- Role: carry the lower leg of an exoskeleton from the knee's axle, and let a shin strut slide along it for length.
- Datum: knee pivot; y up, x fore and aft, z outward from the joint's face.
- Axle: rectangle 14.04 (x) by 12.04 mm (y), corners 2.2 mm, pressed without play into a seat of 14 by 12 mm.
- Thickness room: z from 1 to 6 mm. The strut slides on the outer face.
- Two strut guides, 8 mm long, close round this part at y = −57 and −104, and move 15 mm either way. Their M3 screws stand at x = ±15.
- Strut lock: a 5 mm pin at y = −95 in mid-position; steps of 8 mm at most.
- A 6 mm dowel at y = −66 ends the strut's travel.
- Cover: two M3 screws at x = ±15, y = 0.
- Loads: 40 N sideways at 171 mm below the pivot; 50 N·m fore and aft when the knee hits its stop.
- 200 a year; sweat and rain.

Length decides the outline first. At full extension the lower guide reaches 104 + 15 + 4 = 123 mm, so the link ends at 124 mm and the guide stays fully on it. It is 24 mm wide, which fits between the guide screws, and uses all 5 mm of thickness.

Both edges are notched, leaving 21 mm. There 50 N·m gives 50,000 / (5 × 21² / 6) = 136 MPa. The sideways push gives about 59 MPa. 7075-T6, with a yield near 460 MPa, has ample reserve there. The tightest place is the axle's seat, which bears with an estimated 425 MPa in the same blow.

Five 5.2 mm holes at 7.5 mm pitch give the 30 mm of travel. The dowel's hole is reamed to 5.97 mm for a press fit. A 39 mm hub surrounds the axle's rectangle and carries the cover's threads; three holes lighten it.

Outline and holes are milled in one set-up, so their positions agree. Then the link is faced to thickness and anodised.

The model, in build123d:

```python
"""Knee link."""

from build123d import *

RIGHT, LEFT = SIDES = (1, -1)
LINK_SEAT = (14, 12)
SEAT_CORNER = 2.2
LINK_Z = 1
HUB_TOP = 6
HUB_D = 39
NOTCH_D, NOTCH_DEPTH, NOTCH_TOP, NOTCH_PITCH = 5, 1.5, -42, 10  # along both edges of the link
HUB_HOLE, HUB_HOLE_R, HUB_HOLES = 6.5, 14, (-48, 0, 48)  # these only lighten it
BUTTON_HOLE = 5.2
KNEE_LINK_W, KNEE_LINK_T, KNEE_LINK_L, KNEE_LINK_CORNER = 24, HUB_TOP - LINK_Z, 124, 2
GUIDE_PIN_Y = -66
GUIDE_PIN_HOLE = 5.97
SHIN_BUTTON_Y = -95
SHIN_PITCH = 7.5
KNEE_LINK_HOLES = [SHIN_BUTTON_Y + k * SHIN_PITCH for k in range(-2, 3)]
COVER_SCREW_X = 15


def polar(r, angle):
    """A point round the pivot, its angle counted from +y."""
    return Vector(0, r).rotate(Axis.Z, angle)


def level(z):
    return Plane.XY.offset(z)


def link_seat(press=0.0):
    """A rectangle, by which a link turns its axle."""
    with BuildSketch() as seat:
        RectangleRounded(LINK_SEAT[0] + press, LINK_SEAT[1] + press, SEAT_CORNER + press / 2)
    return seat.sketch


def notches(width, count):
    return [(hand * (width / 2 + NOTCH_D / 2 - NOTCH_DEPTH), NOTCH_TOP - k * NOTCH_PITCH) for hand in SIDES for k in range(count)]


KNEE_NOTCHES = notches(KNEE_LINK_W, 7)


def link_cuts(notch_places):
    """The axle's seat, the hub's lightening holes and the notches."""
    with BuildSketch() as cuts:
        add(link_seat())
        with Locations(*[polar(HUB_HOLE_R, a) for a in HUB_HOLES]):
            Circle(HUB_HOLE / 2)
        with Locations(*notch_places):
            Circle(NOTCH_D / 2)
    return cuts.sketch


def knee_link_outline():
    with BuildSketch() as outline:
        Circle(HUB_D / 2)
        Rectangle(KNEE_LINK_W, KNEE_LINK_L, align=(Align.CENTER, Align.MAX))
        fillet(outline.vertices().filter_by(lambda v: -HUB_D < v.Y < -1), 6)
        fillet(outline.vertices().group_by(Axis.Y)[0], KNEE_LINK_CORNER)
    return outline.sketch


with BuildPart() as link:
    extrude(level(LINK_Z) * knee_link_outline(), amount=KNEE_LINK_T)
    extrude(link_cuts(KNEE_NOTCHES), amount=HUB_TOP, mode=Mode.SUBTRACT)
    with Locations((0, GUIDE_PIN_Y)):  # reamed undersize, for a dowel of 6 m6
        Cylinder(GUIDE_PIN_HOLE / 2, 3 * HUB_TOP, mode=Mode.SUBTRACT)
    with Locations(*[(0, y) for y in KNEE_LINK_HOLES]):
        Cylinder(BUTTON_HOLE / 2, 3 * HUB_TOP, mode=Mode.SUBTRACT)
    with Locations((-COVER_SCREW_X, 0), (COVER_SCREW_X, 0)):  # M3
        Cylinder(1.5, 3 * HUB_TOP, mode=Mode.SUBTRACT)

result = link.part
```
